- Takes torque from two gears and passes it to a roller chain, which tilts a heavy pane.
- Datum: middle of the chain.
- Chain: ISO 606 20A, heavy; pitch 31.75, rollers 19.05, 19.05 between inner plates, plates 30 high and 25 at the waist, 22.4 mm to each side over the pins. It drives an 11-tooth sprocket, at 11 : 9, whose axis lies 153 mm forward of this one and 42 mm higher.
- Gears: 14.5 mm wide, one on each side from 23 mm out, with hexagonal bores 46.1 mm across flats.
- It turns on a fixed 30 mm shaft, on two flanged bushes: 34 mm outside, 26 long with a 2 mm flange.
- Side plates stand 40 mm from the datum.
- Loads: 34 kN of chain pull and, nearly in line with it, 20 kN from the rack under the gears; about 54 kN in all on the bushes.
- Slow, reversing, exposed to weather. 120 a year.

The ratio gives 9 teeth on a 46.4 mm pitch radius, so the chain's 34 kN make 1.6 kNm. A weld or key between sprocket and hub would have to carry that in very little room. I make both in one piece of 42CrMo4: turned and bored, then teeth and hexagons milled.

The teeth are 18 mm wide, to run between plates 19.05 apart. Their gaps follow ISO 606, with a 9.75 mm seat radius, so several teeth share the pull; they are induction-hardened. Beside them the hub is 56 mm across. The chain's plates reach in to a radius of 31.1 mm, so they pass 3.1 mm over it.

The hub can float 0.5 mm each way, which is all the play that a tooth has on each side. With square sides up to the tips, an inner plate could come down on a tooth's edge. So both sides of the teeth are relieved as in ISO 606: on a 32 mm radius that starts just above the root and takes 4 mm off each side at the tip, which leaves 10 mm there. The relief is turned on the blank, before the teeth are milled.

From 23 mm out the hub becomes a 46 mm hexagon for each gear, and the round part is its shoulder. The 34 mm bore leaves 6 mm of wall under the flats. At 75 mm overall, the bush flanges end 0.5 mm short of the side plates. The bushes carry about 38 MPa on the 24 mm that lie inside the hub.

The model, in OpenSCAD:

```openscad
// Small sprocket. One piece with the hub that carries both gears. z = 0 is the middle of the chain; x points down to the rack, y to the rear.

$fn = 180;

BUSH = [30, 34, 42, 26];
FLANGE = 2;
INNER = [80, 6];
TILT_PIN = [-1695, 160];
GEAR_SHAFT = [-1542, 118];
NOSE_Y = INNER[0] / 2;
HUB_L = 2 * (NOSE_Y - FLANGE) - 1;  // leaves 1 mm of end play, as the side plates may stand up to 0.8 closer together
HEX = 46;
HUB_D = 56;
CHAIN_PITCH = 31.75;
CHAIN_ROLLER = 19.05;
SPROCKETS = [9, 11];
SPROCKET_T = 18;
CHAIN_ROOM = 23;  // how far the gears stand to each side of the chain's middle
// ISO 606 teeth: seat radius and angle, flank radius, play under a roller, height over the pitch polygon
GAP_SEAT = 9.75;
GAP_ANGLE = 120;
GAP_FLANK = 33;
GAP_PLAY = 0.1;
TOOTH_H = 9;
TOOTH_RELIEF = [7.7, 4.45, 32];  // bevel on each side of the blank's rim: height, depth, and the radius that rounds it into the side; it is 4 deep at the milled tips
CHAIN_SLOPE = atan2(GEAR_SHAFT[1] - TILT_PIN[1], GEAR_SHAFT[0] - TILT_PIN[0]);

function pitch_radius(teeth) = CHAIN_PITCH / 2 / sin(180 / teeth);

function polar(r, a) = r * [cos(a), sin(a)];

module hexagon(across, height) {
    cylinder(d = across / cos(30), h = height, center = true, $fn = 6);
}

// A roller seat with a flank that opens from each end of it.
module gap(root) {
    half = GAP_ANGLE / 2;
    seat = [root + GAP_SEAT, 0];
    upper = seat + polar(GAP_SEAT + GAP_FLANK, 180 - half);
    lower = seat + polar(GAP_SEAT + GAP_FLANK, 180 + half);
    polygon(concat(
        [for (a = [30:-1:1]) upper + polar(GAP_FLANK, a - half)],
        [for (i = [0:40]) seat + polar(GAP_SEAT, 180 - half + i * GAP_ANGLE / 40)],
        [for (a = [1:30]) lower + polar(GAP_FLANK, half - a)],
        [[2 * root, 0]]
    ));
}

// Each gap is a roller seat with two flanks that open from it, so that the teeth share the chain's pull.
module sprocket(teeth, phase = 0) {
    root = pitch_radius(teeth) - CHAIN_ROLLER / 2 - GAP_PLAY;
    rotate(phase)
        difference() {
            circle(r = pitch_radius(teeth) + TOOTH_H / cos(180 / teeth), $fn = teeth);
            for (i = [0:teeth - 1])
                rotate(i * 360 / teeth)
                    gap(root);
        }
}

// The small sprocket and its hub as turned; the bevel at each end leads a gear onto its hexagon.
module sprocket_blank(lead = 0.5) {
    tip = pitch_radius(SPROCKETS[0]) + 7;
    hub = HUB_D / 2;
    end = HUB_L / 2;
    bore = BUSH[1] / 2;
    height = TOOTH_RELIEF[0];
    depth = TOOTH_RELIEF[1];
    radius = TOOTH_RELIEF[2];
    bevel = atan2(depth, height);
    center = [tip - height - radius * tan(bevel / 2), SPROCKET_T / 2 - radius];
    half = concat(
        [[tip, SPROCKET_T / 2 - depth]],
        [for (i = [0:20]) center + polar(radius, 90 - bevel + i * bevel / 20)],
        [
            [hub, SPROCKET_T / 2],
            [hub, end - 2],
            [HEX / 2 - 0.5, end],
            [bore + lead, end],
            [bore, end - lead]
        ]
    );
    rotate_extrude()
        polygon(concat(
            half,
            [for (i = [len(half) - 1:-1:0]) [half[i][0], -half[i][1]]]
        ));
}

module milled() {
    linear_extrude(2 * SPROCKET_T, center = true)  // wider than the teeth, whose sides are the blank's
        sprocket(SPROCKETS[0], CHAIN_SLOPE + 90);
    cylinder(d = HUB_D + 2, h = 2 * CHAIN_ROOM, center = true);  // clears the hub, whose round is the blank's
    hexagon(HEX, HUB_L + 2);
}

intersection() {
    sprocket_blank();
    milled();
}
```
